- Job: one of two points, on opposite sides of a round steel tank, by which a crew's hoist lifts a pole transformer.
- Datum: the tank's outside, at a radius of 275 mm, and the ground under the tank.
- The wall is stiffened for this part from 1005 to 1155 mm above the ground.
- A sling loop up to 20 mm thick is slipped on by hand and must not slide off outward.
- Load: 2250 N upward. A sling may lean 30° toward the tank's axis, which adds 1300 N inward.
- Room: up to 150 mm out from the wall, and below 1176 mm, where the cover's clamp ring begins. The ring stands 22 mm out from the wall, furthest at 1190 mm. Over one of the two hooks, the feet of its bolt lugs stand as far out up to 1204 mm.
- Outdoors for decades, -20 to 40 °C.
- Quantity: 2,000 a year, with no press tools for small parts.

A flat plate standing edgewise on the wall is deep in the direction of the load and needs only a laser cut and some grinding of its edges. I take 8 mm mild steel, welded on and powder coated with the tank.

The throat opens downward. The loop goes under the arm, its two legs rise on either side of the plate, and the tip hangs 18 mm below the seat to stop it sliding off. The seat's inner corner has a 12 mm radius, so a 20 mm loop beds in. But the loop also bends over the plate's two cut edges, and square ones can cut a sling. Both are ground to a 3 mm radius, all round except at the root, before the hook is welded on. The powder coat also holds better on round edges.

The loop pulls about 88 mm out from the wall. The arm is weakest above that inner corner, where it is 32 mm deep: 2250 × 11.4 / (8 × 32² / 6) = 19 MPa in bending, or about 20 MPa with its edges ground. The root is 99 mm long and sees as much, about 20 MPa with a leaning sling.

The tip reaches 130 mm out, inside the limit. A 16 mm hole goes through the lower part.

The throat stands this far out to let a sling lean 30°. With the throat 30 mm nearer the wall, a 20 mm sling would touch the clamp ring beyond about 18°, and at 30° it would run about 17 mm into it. Over the hook beside the ring's bolt it would touch the lug feet beyond about 16°, and at 30° it would run about 23 mm into them. Where the throat is, the sling clears the feet by 3 mm. The stiffened wall must be checked for the larger moment that this brings, 262 N m instead of 194 N m. I ask this of the wall's designer.

The part in OpenSCAD (millimetres):

```openscad
// Lifting hook. The origin is the lower end of the root, on the tank's outside,
// 1031 mm above the ground and in the middle of the plate's thickness.
// x points out from the wall, y up.

$fn = 96;

hook_t = 8;
hook_hole = 16;
hook_hole_at = [32, 40];
hook_edge_r = 3;  // ground on both cut edges, which would cut a sling if left square

eps = 0.01;

function unit(v) = v / norm(v);

// Points of one corner, rounded to radius r between its two neighbours
function corner(before, point, after, r) =
    let (
        back = unit(before - point),
        on = unit(after - point),
        half = acos(back * on) / 2,
        centre = point + unit(back + on) * r / sin(half),
        start = point + back * r / tan(half) - centre,
        from = atan2(start.y, start.x),
        sweep = sign(cross(-back, on)) * (180 - 2 * half),
        steps = ceil($fn * abs(sweep) / 360)
    )
    [for (i = [0 : steps]) let (a = from + sweep * i / steps) centre + r * [cos(a), sin(a)]];

// A closed outline through [u, v] or [u, v, corner radius].
module outline(points) {
    n = len(points);
    xy = [for (p = points) [p.x, p.y]];
    polygon([
        for (i = [0 : n - 1])
            each len(points[i]) > 2
                ? corner(xy[(i + n - 1) % n], xy[i], xy[(i + 1) % n], points[i][2])
                : [xy[i]]
    ]);
}

module hook() {
    difference() {
        // Layers, each thicker and further in than the last, make the ground edges.
        // The outline runs on behind the wall and is cut off there, so that the root stays square.
        for (a = [0 : 7.5 : 90])
            linear_extrude(hook_t - 2 * hook_edge_r * (1 - sin(a)), center = true)
                intersection() {
                    translate([0, -10])
                        square(200);
                    // The throat is far enough out for a sling that leans 30 degrees to clear the clamp ring
                    offset(delta = -hook_edge_r * (1 - cos(a)))
                        outline([
                            [-5, 0], [0, 0], [76, 25, 12], [75, 98, 12], [92, 99, 5], [104, 81, 12],
                            [134, 81, 14], [121, 136, 5], [106, 142, 5], [0, 99], [-5, 99]
                        ]);
                }
        translate(hook_hole_at)
            cylinder(h = hook_t + 2 * eps, d = hook_hole, center = true);
    }
}

hook();
```
